Under a spraying drone's nose a cover is needed over the open underside, and it must also seat two pumps of 390 g and two whip antennas with 6 mm threaded stems; 1,000 a year, facing mud, spray and wash water. With x from the aircraft's middle (nose negative) and y from the centre line, the nose's lower rim runs through (-297, 0), (-266, ±125) and (-182, ±163), and a cross web ends at x -168; the rim's wall is 3.5 mm thick, and the floor 18 mm above the rim has 3 mm drains at x -188, y ±148, which must stay open; eight moulded posts, level with the rim, take 4.2 mm screws at x -265 and -203, y ±26 and ±58, which are also where the pumps' feet lie. The antennas belong at x -259, y ±116, and leads come down through 20 mm holes at x -182, y ±56.

The pumps' feet line up with the posts, so one set of eight screws can pass through foot and plate into the nylon. The pumps' weight then goes straight into the posts, and the plate only has to spread the clamping, carry the antennas and keep most of the mud off the floor above. Flat aluminium sheet of 2 mm does that at about 162 g.

Its front edge follows the nose's rim just inside it. The sides end at y ±143, short of the rim, to leave the floor's drains open, and the rear edge at x -168, by the web. On each side this leaves a gap about 50 mm long and up to 17 mm wide inside the wall, where mud and spray can still get up under the floor, so that space must be rinsed out at each wash. The corners are rounded to 6 mm.

Screw holes are 4.5 mm and antenna holes 6.5 mm, each with a little play. Two 20 mm holes pass the leads behind the pumps. With no bends, the laser cuts the whole part, and anodised 5052 stands the wash water and chemicals.

The model, in build123d:

```python
"""Pump plate."""

from functools import cache
from build123d import *

PUMP_X = -234
PUMP_Y = 2
PLATE_T = 2
PUMP_FEET = [(along, across) for along in (24, 56) for across in (-31, 31)]
WHIP_AT, LEAD_HOLE, LEAD_HOLE_D = (-259, 116), (-182, 56), 20
SIDES = (-1, 1)


def mirrored(half):
    """A whole outline from its half on one side of the first axis."""
    return half + [(a, -b) for a, b in reversed(half) if b]


def outline(points, plane=Plane.XY, corner=0, grow=0):
    """A sketch through points, with rounded corners if asked."""
    area = sum(a[0] * b[1] - b[0] * a[1] for a, b in zip(points, points[1:] + points[:1]))
    with BuildSketch(plane) as sketch:
        Polygon(*(points if area > 0 else points[::-1]), align=None)
        if grow:
            offset(amount=grow, kind=Kind.INTERSECTION)
        if corner:
            fillet(sketch.vertices(), corner)
    return sketch.sketch


def pump_screws():
    return [(PUMP_X + across, side * (PUMP_Y + along)) for side in SIDES for along, across in PUMP_FEET]


@cache
def make_pump_plate():
    """Covers the nose from below, short of its drains, and carries the radio whips; the pumps' screws pass through it."""
    with BuildPart() as plate:
        extrude(outline(mirrored([(-296, 0), (-266, 125), (-226, 143), (-168, 143)]), corner=6), PLATE_T)
        with Locations(*pump_screws()):
            Hole(2.25)
        with Locations(*[(WHIP_AT[0], side * WHIP_AT[1]) for side in SIDES]):
            Hole(3.25)
        with Locations(*[(LEAD_HOLE[0], side * LEAD_HOLE[1]) for side in SIDES]):
            Hole(LEAD_HOLE_D / 2)
    return plate.part


result = make_pump_plate()
```
